At each shoulder of a drone's remote one key serves two switches, one for each end that the finger presses. Place the origin on the shell's outer surface, midway along the key's opening and at the height of the seam between the shell halves. The rocking axis stands across the shell's edge, 2 mm inside the origin. The opening is 17.3 mm long and 8.7 mm high, from 1.55 mm below the seam to 7.15 mm above it. Holes of 1.8 mm, 2.2 mm deep, lie on the axis in the two shell halves, above and below the opening. The switch plungers, 2 mm wide, 1.6 mm high and centred on the seam, touch 0.8 mm behind the axis, 5.2 mm to each side of it; each needs 1.6 N and moves 0.25 mm. The finger should feel the key without looking. Production is 100,000 a year.

Two separate keys would each need a guide in a very short opening. One rocker, 16.8 × 8.4 mm, needs only a pivot. Two trunnions, 1.6 mm across and 1.8 mm long, drop into the holes as the shells close, so nothing else fastens it.

It stands 2 mm proud of the shell, with a rounded rim. The back is hollowed to leave a 1.2 mm face, and a 1 mm rib stays behind each end, exactly at 5.2 mm, to push the plunger. The key's lower wall bears on the plunger too, out to its far edge 6.2 mm from the axis, so the 0.25 mm stroke allows about 2.3° of rocking, and the switch itself is the stop. The two switches also spring the key back to the middle.

I mould it in ABS with the parting line through the trunnions, so the round pins come out without slides and the visible face stays free of a seam.

The part in FreeCAD (millimetres):

```python
"""Shoulder key. One long rocker that stops on the switch it closes.

The origin lies on the shell's outer surface, at the seam; z points out of the shell, and the rocking axis runs along y at z = -2.
"""

import math
import FreeCAD as App
import Part
from FreeCAD import Vector

WALL = 1.2
RIB = 1.0
DRAFT = 1
SHOULDER_KEY_L = 16.8
SHOULDER_PROUD = 2
SHOULDER_KEY_Z, SHOULDER_KEY_BACK, ROCKER_Y, ROCKER_PIN, SHOULDER_SWITCH_X = (-1.4, 7), -2.8, -2, (1.6, 1.8), 5.2


def outline(rect, z, inset=0.0):
    """A closed wire round rect (x0, x1, y0, y1, radius) at height z, moved inward by inset."""
    x0, x1, y0, y1, r = rect
    reach = r
    r -= inset
    centres = [(x0 + reach, y0 + reach, 180), (x1 - reach, y0 + reach, 270),
               (x1 - reach, y1 - reach, 0), (x0 + reach, y1 - reach, 90)]
    arcs = []
    for x, y, start in centres:
        angles = [math.radians(start + a) for a in (0, 45, 90)]
        arcs.append([Vector(x + r * math.cos(a), y + r * math.sin(a), z) for a in angles])
    edges = []
    for arc, following in zip(arcs, arcs[1:] + arcs[:1]):
        edges.append(Part.Arc(*arc).toShape())
        edges.append(Part.LineSegment(arc[2], following[0]).toShape())
    return Part.Wire(edges)


def slope(angle):
    return math.tan(math.radians(angle))


def prism(rect, z0, z1, draft=DRAFT, edge=0.0):
    """An outline drawn out from z0, where it has its size, to z1, with draft; edge rounds the rim at z1."""
    foot = outline(rect, z0)
    if draft:
        solid = Part.makeLoft([foot, outline(rect, z1, abs(z1 - z0) * slope(draft))], True, True)
    else:
        solid = Part.Face(foot).extrude(Vector(0, 0, z1 - z0))
    if edge > 0:
        solid = solid.makeFillet(edge, [e for e in solid.Edges if all(abs(v.Z - z1) < 1e-4 for v in e.Vertexes)])
    return solid


def pin(x, z, y0, y1, d):
    """A round pin along y, d across, from y0 up to y1."""
    solid = Part.makeCylinder(d / 2, y1 - y0)
    solid.Placement = App.Placement(Vector(x, y0, z), App.Rotation(Vector(1, 0, 0), -90))
    return solid


(low, high), (d, long), half = SHOULDER_KEY_Z, ROCKER_PIN, SHOULDER_KEY_L / 2
face = (-half, half, low, high, 1.4)
ribs = [WALL - half, -SHOULDER_SWITCH_X - RIB / 2, RIB / 2 - SHOULDER_SWITCH_X, SHOULDER_SWITCH_X - RIB / 2, SHOULDER_SWITCH_X + RIB / 2, half - WALL]

part = prism(face, ROCKER_Y, SHOULDER_PROUD, edge=0.7).fuse(prism(face, SHOULDER_KEY_BACK, ROCKER_Y, 0)).removeSplitter()
part = part.cut([prism((x0, x1, low + WALL, high - WALL, 0.4), SHOULDER_KEY_BACK, SHOULDER_PROUD - WALL) for x0, x1 in zip(ribs[::2], ribs[1::2])])
part = part.fuse([pin(0, ROCKER_Y, low - long, low + 0.5, d), pin(0, ROCKER_Y, high - 0.5, high + long, d)])

result = part.removeSplitter()
Part.show(result)
```
